Background: a cart's lower tray is narrower than the steel frame under it. This panel closes the side between them; 600 a year, the same for left and right.

Datum: the frame's top face at the cart's centre; x outward, y along, z up.
- Frame: outer faces at x = 325 and y = ±325.
- Tray: 3 mm ABS. The underside of its flange is at z = 101 where x = 252, falls outward by 3°, and ends at x = 274. The panel hangs from it permanently.
- End panels finish at x = 251.5, with their faces at y = ±328.
- Posts of 25 × 50 mm rise through the flange at x = 257, y = ±260.
- A grab rail's M5 screws come up through panel and flange at x = 263, y = ±172.

It is white, wiped with disinfectant, and knocked by passing beds.

The panel has to bridge from a flange that ends at x = 274 to a frame at x = 325. I vacuum form it from 5 mm white ABS sheet, two at a time, foot to foot: the sheet stretches to about 1.6 times its area, which leaves a wall of 3 mm on average. ABS is the tray's own material, so that the bonded joint isn't strained by temperature. One tool is enough for both sides.

The foot stands upright at x = 328, so its inner face is flush with the frame, with a 0.5 mm gap above it. From z = 52 the wall leans in to x = 282, with a 30 mm radius at the knee. There it turns into a lip that runs under the flange, with 0.15 mm left for adhesive.

By itself the foot is too weak for the beds: it stands 3 mm proud of the frame, and only 10 N at the middle of its lower edge bends it in by about 3 mm. So I ask the frame's designer for a stop on each side, before the panel is made: a 20 × 20 × 3 mm steel angle, 600 mm long, welded along the frame's top, with the outer face of its upright leg at x = 324. The foot's inner face is at x = 325, so the panel comes down over the angle with 1 mm to spare, and a knock bends the lower edge in by that 1 mm before steel takes it.

The tool pulls outward, so the lip and both ends have 3° of draft. The lip's slope matches the flange.

After forming, the lip is notched for the posts, with 0.5 mm of play, and drilled 5.5 mm for the two rail screws, which also clamp the bond.

The model, in build123d:

```python
"""Cart lower side panel."""

import math
from build123d import *

SKIN = 3  # wall of the tray and of this panel
SEAM = 0.5
CART_SIDE = 650
APRON = (40, 80)
CART_INSIDE = CART_SIDE - 2 * APRON[0]
UPRIGHT = (25, 50)
UPRIGHT_X = 257
UPRIGHT_Y = (CART_INSIDE - UPRIGHT[1]) / 2
TUB_H = 104
TUB_DRAFT = 3
PANEL_SEAM_X = 252
PANEL_Y = CART_SIDE / 2 + SKIN
PANEL_R = 7
BOND = 0.15  # adhesive between a tray's flange and the panels' lips
PANEL_TOP = TUB_H - SKIN - BOND
SHOULDER_KNEE, SHOULDER_R, SHOULDER_BROW = 52, 30, 282  # the lower side panels lean in above the knee
GRAB_RAIL_X = 263
GRAB_PITCH = 344
CLEAR = {3: 3.4, 4: 4.5, 5: 5.5, 6: 6.6, 8: 9, 12: 13}
UP = (0, 0, 1)
RIGHT = (1, 0, 0)
FAR = (0, 1, 0)
CUT = Mode.SUBTRACT


def tan(degrees):
    return math.tan(math.radians(degrees))


def grid(pitch, centre=(0, 0)):
    """The corners of a rectangle of holes; two holes if one pitch is 0."""
    return sorted({(centre[0] + i * pitch[0] / 2, centre[1] + j * pitch[1] / 2) for i in (-1, 1) for j in (-1, 1)})


def at(x, y, z, way=UP):
    """A place whose z points along way."""
    return Plane((x, y, z), x_dir=FAR if way[0] else RIGHT, z_dir=way).location


UPRIGHTS = grid((2 * UPRIGHT_X, 2 * UPRIGHT_Y))


def flange_plane(z, side=1):
    return Plane((side * PANEL_SEAM_X, 0, z), x_dir=(1, 0, -side * tan(TUB_DRAFT)), z_dir=(side * tan(TUB_DRAFT), 0, 1))


GRAB_SEAT = flange_plane(TUB_H).location * Pos(GRAB_RAIL_X - PANEL_SEAM_X, 0, 0)
GRAB_HOLES = [GRAB_SEAT * Pos(*p) for p in grid((0, GRAB_PITCH))]
UPRIGHT_WAY = (UPRIGHT[0] + 1, UPRIGHT[1] + 1)


def shoulder_section(inset=0, more=0):
    """The lower side panel's outside or inside, in x and z, running on above its lip."""
    slope = (PANEL_Y - SHOULDER_BROW) / (PANEL_TOP - SHOULDER_KNEE)
    x0, x1, knee = PANEL_SEAM_X + SEAM - more, PANEL_Y - inset, SHOULDER_KNEE - inset * math.tan(math.atan(slope) / 2)
    with BuildSketch() as section:
        Polygon((x0, SEAM - more), (x1, SEAM - more), (x1, knee), (x1 - (TUB_H - knee) * slope, TUB_H), (x0, TUB_H), align=None)
        fillet(section.vertices().group_by(Axis.Y)[1], SHOULDER_R - inset)
    return section.sketch


def panel_body(section, inset=0, more=0):
    """A right side panel's outside or inside; more carries it on past its trimmed edges."""
    with BuildPart() as body:
        extrude(Plane.XZ * section(inset, more), amount=CART_SIDE, both=True)
        split(bisect_by=flange_plane(PANEL_TOP - inset), keep=Keep.BOTTOM)
        for end in (-1, 1):
            split(bisect_by=Plane((PANEL_SEAM_X, end * (PANEL_Y - inset), 0), z_dir=(tan(TUB_DRAFT), end, 0)), keep=Keep.BOTTOM)
        open_sides = body.faces().sort_by(Axis.X)[0].edges() + body.faces().sort_by(Axis.Z)[0].edges()
        fillet([edge for edge in body.edges() if edge not in open_sides and (edge.length < PANEL_Y or edge.center().Z > 0.8 * PANEL_TOP)], PANEL_R - inset)
    return body.part


def level(points, z, way=UP):
    return [at(x, y, z, way) for x, y in points]


section = shoulder_section

with BuildPart() as panel:
    add(panel_body(section))
    add(panel_body(section, SKIN, 1), mode=CUT)
    with Locations(*level(UPRIGHTS[2:], PANEL_TOP)):
        Box(*UPRIGHT_WAY, 4 * SKIN, mode=CUT)
    with Locations(*GRAB_HOLES):
        Hole(CLEAR[5] / 2, 3 * SKIN)

result = panel.part
```
